Each of a drone's four legs needs a joint to the centre plate above it, and the airframe must lift off its legs for service. We need 200 joints a year.

The datum is the plate's underside, on the leg's axis. The plate is 1.5 mm thick, with M3 screws coming down through it at the corners of a 28 mm square. The leg is a 22 mm aluminium tube with a 1 mm wall, and its end is 3 mm below the plate. An M4 screw enters it from the outboard side, 24 mm below the plate.

In the worst landing, on a side slope, one leg takes 103 N upward and 52 N sideways at the ground, 614 mm below the plate. In flight the leg hangs from the joint. Expect dew, dust and oil.

A spigot inside the tube takes the bending without any weld at the top of the leg, and the leg pulls off once one screw is out. I turn it from 6061-T6: 19.8 mm in the 20 mm bore, 42 mm long, with a tapered tip to find the tube.

The sideways load gives 52 × 0.611 = 32 N m where spigot meets flange. With a 16 mm bore that is about 73 MPa, so the boring saves weight safely. It is bored from both ends and leaves an 8 mm web, tapped M4 right across for the leg's screw.

The 46 × 3 mm flange bears on the tube's end, so upward load does not pass through the screw. Its four M3 threads have six turns each.

The model, in OpenSCAD:

```openscad
// Leg socket. Hangs under the plate and reaches into the leg. Built upside down: z = 0 is the plate's underside, and +z points down the leg.

$fn = 96;

SIDE_Z = 628;
CLAMP_RISE = 12.5;
PLATE_T = 1.5;
LOWER_Z = SIDE_Z - CLAMP_RISE - PLATE_T;
LEG_D = 22;
TUBE_WALL = 1;
SOCKET_FLANGE_D = 46;
SOCKET_FLANGE_T = 3;
SOCKET_L = 42;
SOCKET_BORE = 16;
SOCKET_WEB = 8;
SOCKET_BOLT = 14;
LEG_SCREW_Z = 590;
SPIGOT_D = LEG_D - 2 * TUBE_WALL - 0.2;
SIGNS = [-1, 1];
eps = 0.1;

module four(x, y) {
    for (sx = SIGNS, sy = SIGNS)
        translate([sx * x, sy * y, 0])
            children();
}

// A body of revolution about z; the profile runs from the top down.
module turned(outside) {
    rotate_extrude()
        polygon(concat(
            [[0, outside[0][1]]],
            outside,
            [[0, outside[len(outside) - 1][1]]]
        ));
}

SOCKET_OUTSIDE = [
    [SPIGOT_D / 2 - 0.6, SOCKET_L + SOCKET_FLANGE_T],
    [SPIGOT_D / 2, SOCKET_L + SOCKET_FLANGE_T - 2],
    [SPIGOT_D / 2, SOCKET_FLANGE_T],
    [SOCKET_FLANGE_D / 2, SOCKET_FLANGE_T],
    [SOCKET_FLANGE_D / 2, 0]
];

difference() {
    turned(SOCKET_OUTSIDE);

    translate([0, 0, LOWER_Z - LEG_SCREW_Z]) {
        for (way = [0, 1])
            mirror([0, 0, way])
                translate([0, 0, SOCKET_WEB / 2])
                    cylinder(h = SOCKET_L, d = SOCKET_BORE);

        rotate([0, 90, 0])
            cylinder(h = SPIGOT_D + 2 * eps, d = 4, center = true);  // M4
    }

    four(SOCKET_BOLT, SOCKET_BOLT)
        translate([0, 0, -eps])
            cylinder(h = SOCKET_FLANGE_T + 2 * eps, d = 3);  // M3
}
```
